Job: carry a track sprocket on the end of its drive shaft, on a crawler that works in mud and water. Needed: 200 a year. Zero is the large end of the shaft's taper; distances run outward.

- Shaft: 1:10 taper, 40.01 mm at zero, 51 mm long, with a 10 x 8 key whose top is 22 mm from the axis. An M12 bolt in its end, with a washer 50 mm across and 8 thick, can pull with 35 kN.
- Sprocket: 65 mm bore, web from 39 to 54 mm.
- A steel disc, 8 mm thick, will be welded on at 54 to 62 mm. Screws through it drive the sprocket. A flat cap closes the end at 62 mm, with room for the bolt's head only.
- Peak torque 420 N m.
- With those screws out, the sprocket must turn freely here and stay on, so that a dead machine can be rolled.

Torque goes through the taper and not the key. With 35 kN of pull and a friction of 0.12, the taper presses with about 206 kN; at a mean radius of 18.7 mm it grips with 460 N m, above the 420 N m peak. The key is a reserve.

S355 turns well and welds to the disc. Taper and journal are cut in one chucking, so the sprocket runs true, and the keyway is broached. The hub starts 1.5 mm up the taper, which leaves 1.5 mm between shaft end and washer for drawing up.

Outside it is a plain 64.9 mm journal, on which the 65 mm sprocket can idle. A groove for a standard 65 mm circlip, just behind the web, keeps it on. A 52 mm recess, 9.5 deep, sinks the washer below the cap. The 3 mm chamfer at the outer end takes the disc's weld.

Over the keyway 10 mm of wall remains, and 8.7 under the circlip groove.

The part in CadQuery (millimetres):

```python
"""Sprocket hub. z runs outward along the shaft; the brief's zero, the large end of the taper, lies at z = 81."""

import cadquery as cq

TRACK_Y = 325
SPROCKET_T = 32
SPROCKET_WEB = 15
SPROCKET_HUB_D = 65
DRIVE_BEARING = (40, 80, 18)
SHAFT_NIP = 0.01
ARM_T = 8
TUB_Y = 206
SHAFT_NECK = 81
SHAFT_END = 132
SHAFT_TAPER = 1 / 10
DRAW_UP = 1.5
SHAFT_KEYS = [(12, 8, 50, -46, 15), (10, 8, 45, 106, 14)]  # DIN 6885 width, height, length; middle, floor

SPROCKET_FACE = TRACK_Y + SPROCKET_T / 2 - TUB_Y
SPROCKET_CLIP, HUB_END = SPROCKET_FACE - SPROCKET_WEB - 0.3, SPROCKET_FACE + ARM_T


def on_taper(z):
    """(diameter, z) on the drive shaft's end. Drawn up by 35 kN, the taper grips at 40 MPa with 460 N m, more than the peak; the key is its reserve."""
    return DRIVE_BEARING[0] + SHAFT_NIP - SHAFT_TAPER * (z - SHAFT_NECK), z


HUB_START, HUB_FLOOR, HUB_KEYWAY = SHAFT_NECK + DRAW_UP, SHAFT_END + DRAW_UP, SHAFT_KEYS[1][4] + SHAFT_KEYS[1][1] + 0.3

# With its four screws out, the sprocket idles on this greased journal behind a circlip, and a dead robot can be rolled away.
journal = SPROCKET_HUB_D - 0.1

# The half section, as (diameter, z)
section = [
    on_taper(HUB_START + 0.5),
    (on_taper(HUB_START)[0] + 2 * 0.5, HUB_START),
    (journal - 2 * 1, HUB_START),
    (journal, HUB_START + 1),
    (journal, SPROCKET_CLIP - 2.65),
    (62, SPROCKET_CLIP - 2.65),
    (62, SPROCKET_CLIP),
    (journal, SPROCKET_CLIP),
    (journal, HUB_END - 3),
    (journal - 2 * 3, HUB_END),
    (52, HUB_END),
    (52, HUB_FLOOR),
    on_taper(HUB_FLOOR),
]
hub = (
    cq.Workplane("XZ")
    .polyline([(d / 2, z) for d, z in section])
    .close()
    .revolve(360, (0, 0), (0, 1))
)

# DIN 6885 keyway, parallel to the axis
keyway = cq.Workplane("XY", origin=(0, 0, HUB_START)).box(
    HUB_KEYWAY, SHAFT_KEYS[1][0], HUB_FLOOR - HUB_START, centered=(False, True, False)
)

result = hub.cut(keyway)
```
